- A technician swings this out by 90 degrees and pulls a 63 kg rack drawer with it. One hand pulls with up to 250 N, or pushes sideways with 120 N against the stop.
- Datum: the upright pivot axis, and the handle's middle height.
- Pivot: a 4 mm pin held by two bracket plates. The upper one's underside is 69.7 mm above the middle; the lower one lies from 60.5 to 62.5 mm below it, and is 9 mm wide with an end rounded 4.5 mm about the axis.
- Shut, the handle lies flat on the drawer's front face, 17 mm ahead of the axis. The drawer's side is 6.5 mm inboard of the axis, the bracket's face 5.5 mm.
- Stop: an upright edge 7.5 mm behind the axis and 12.8 to 14.8 mm outboard, from the middle height upward.
- A plate that releases the drawer's slide is riveted to the outer side, 10 and 0.5 mm ahead of the axis and 38.25 mm below the middle.
- Open, it must let an M5 screw through, 6 mm outboard and 23.4 mm above the middle.
- A return spring of 1 mm wire, 7 mm across, is coiled round the axis. Its leg points outboard, 3 mm ahead of the axis and 7.8 mm from the middle height (above it on the right, below it on the left), and needs a hold.
- Needed on both sides: 8,000 a year.

The sideways push sets the gauge. At the grip, 53 mm from the pin, 120 N bends the two arms beside the finger opening to about 165 MPa in 2.5 mm sheet. S355 takes that with a factor of two.

The opening is 41 x 105.5 mm, enough for four fingers, with 11 mm corners. It leaves a grip bar 13.5 mm wide.

The front plate folds back into a side wall, whose outer face lies 7.5 mm from the axis and so meets the stop at exactly 90 degrees. Rounded lugs folded in at top and bottom take the pin. They sit below the two bracket plates, with 3.5 and 1.2 mm of air. The lugs are folded to an inside radius of 1.5 mm. At one thickness, as in the front fold, the lower bracket plate's edge would have only 0.1 mm at the inside of the fold, and the pin's play lets the handle shift by 0.2 mm, so a pull would rub them together. The tighter fold leaves 0.45 mm there, enough for the play and a 0.1 mm coat. It calls for S355MC, the cold-forming grade, which takes a still smaller radius in this gauge.

Rivet and screw holes are repeated above and below the middle, so the same piece turned over serves the other side. The screw's way is 10.5 mm wide, for its head. Its middle lies 6.8 mm from the axis and so 0.75 mm outboard of the screw's, because the head must also get past the pin, whose side is 2 mm from the axis. On the screw's own line, the edge of an 8.5 mm cap head comes to 6.05 - 4.25 = 1.8 mm and strikes the pin by 0.2 mm. The bracket's 7 mm screw hole lets an M5 screw be held up to 1 mm further outboard, and 0.2 mm is enough for the cap head to pass both pin and way. On that line, a 9.5 mm button or pan head strikes the pin by 0.7 mm and the way's edge by 0.25 mm. Held 0.7 mm outboard, it just clears the pin, and its outer edge comes to 6.75 + 4.75 = 11.5 mm, inside the way's 12.05 mm. That leaves only 0.3 mm of the 1 mm, so a cap head is the one to use.

A compound die blanks the piece. It is then bent, drilled in a jig so the holes line up, tumbled to take off sharp edges, and powder coated with the pin and rivet holes plugged. A coat of 0.06 to 0.1 mm would keep a 3.2 mm rivet out of its 3.3 mm hole and take up most or all of the pin's play.

CAD program (CadQuery, mm):

```python
"""Handle, the right one; the left one is the same piece turned over.

x = 0 is the drawer's middle, y = 0 its front face with +y to the rear, and z = 0 the handle's middle height.
The pivot axis stands at x = 226.5, y = 17.
"""

import cadquery as cq

RIVET_HOLE = 3.3
# every inside bend radius is one thickness, except at the lugs
HANDLE_T, HANDLE_IN, HANDLE_OUT, HANDLE_H, HANDLE_Z = 2.5, 166.5, 234, 132.5, 86.25
WINDOW_X, WINDOW_W, WINDOW_H = 200.5, 41, 105.5
PIVOT_X = 226.5
PIVOT_Y = 17
PIN_HOLE = 4.2
RACK_Z = 2.5 * 44.45 - 1.5
SCREW_WAY = 10.5
LUG_R, SCREW_WAY_Y = 5, 10.2
LUG_BEND = 1.5  # inside radius; a whole thickness would rub on the lower bracket plate
HANDLE_BACK = PIVOT_Y + LUG_R
LATCH_Z = 48
LATCH_RIVET_YS = (7, 16.5)
COIL_R = 3
COIL_WIRE = 1
COIL_TURNS = 14
COIL_PITCH = 1.1
COIL_LEAN = 22
COIL_H = (COIL_TURNS + (90 - COIL_LEAN) / 360) * COIL_PITCH


def drill(plane, origin, points, d, depth=8):
    """Round holes, as deep on either side of the plane."""
    return cq.Workplane(plane, origin=origin).pushPoints(points).circle(d / 2).extrude(depth / 2, both=True)


x = HANDLE_OUT - HANDLE_T / 2
inner = HANDLE_OUT - HANDLE_T
bend = HANDLE_OUT - 2 * HANDLE_T
top = HANDLE_H / 2

handle = (
    cq.Workplane("XY")
    .moveTo(HANDLE_IN, -HANDLE_T)
    .lineTo(bend, -HANDLE_T)
    .tangentArcPoint((HANDLE_OUT, HANDLE_T), relative=False)
    .lineTo(HANDLE_OUT, 7)
    .lineTo(inner, 7)
    .lineTo(inner, HANDLE_T)
    .tangentArcPoint((bend, 0), relative=False)
    .lineTo(HANDLE_IN, 0)
    .close()
    .extrude(HANDLE_H / 2, both=True)
    .edges("|Y and <X")
    .fillet(10)
)
back = cq.Workplane("XY", origin=(x, (7 + HANDLE_BACK) / 2, 0)).box(
    HANDLE_T, HANDLE_BACK - 7, HANDLE_H - 4 * HANDLE_T - 3
)
handle = handle.union(back)

# lugs for the pin
lug_foot = top - HANDLE_T / 2 - 10
lug_fold = LUG_BEND + HANDLE_T  # outside radius
lug = (
    cq.Workplane("XZ", origin=(0, PIVOT_Y, 0))
    .moveTo(HANDLE_OUT, lug_foot)
    .lineTo(HANDLE_OUT, top - lug_fold)
    .tangentArcPoint((HANDLE_OUT - lug_fold, top), relative=False)
    .lineTo(PIVOT_X, top)
    .lineTo(PIVOT_X, top - HANDLE_T)
    .lineTo(HANDLE_OUT - lug_fold, top - HANDLE_T)
    .tangentArcPoint((inner, top - lug_fold), relative=False)
    .lineTo(inner, lug_foot)
    .close()
    .extrude(LUG_R, both=True)
)
lug_end = (
    cq.Workplane("XY", origin=(0, 0, top - HANDLE_T))
    .moveTo(PIVOT_X, PIVOT_Y - LUG_R)
    .threePointArc((PIVOT_X - LUG_R, PIVOT_Y), (PIVOT_X, PIVOT_Y + LUG_R))
    .close()
    .extrude(HANDLE_T)
)
lug = lug.union(lug_end)
handle = handle.union(lug).union(lug.mirror("XY"))

rivets = [(y, side * (HANDLE_Z - LATCH_Z)) for side in (-1, 1) for y in LATCH_RIVET_YS]
handle = handle.cut(drill("YZ", (x, 0, 0), rivets, RIVET_HOLE))
screw_ways = [(SCREW_WAY_Y, side * (RACK_Z - HANDLE_Z)) for side in (-1, 1)]
handle = handle.cut(drill("YZ", (x, 0, 0), screw_ways, SCREW_WAY))  # open, it lets the transport screw by

window = (
    cq.Workplane("XY", origin=(WINDOW_X, -HANDLE_T / 2, 0))
    .box(WINDOW_W, HANDLE_T, WINDOW_H)
    .edges("|Y")
    .fillet(11)
)
handle = handle.cut(window)
handle = handle.cut(drill("XY", (0, 0, 0), [(PIVOT_X, PIVOT_Y)], PIN_HOLE, 2 * HANDLE_H))
spring_leg = (PIVOT_Y - COIL_R + (HANDLE_T - COIL_WIRE) / 2, COIL_H / 2)
handle = handle.cut(drill("YZ", (x, 0, 0), [spring_leg], HANDLE_T))  # takes the spring's leg

result = handle
```
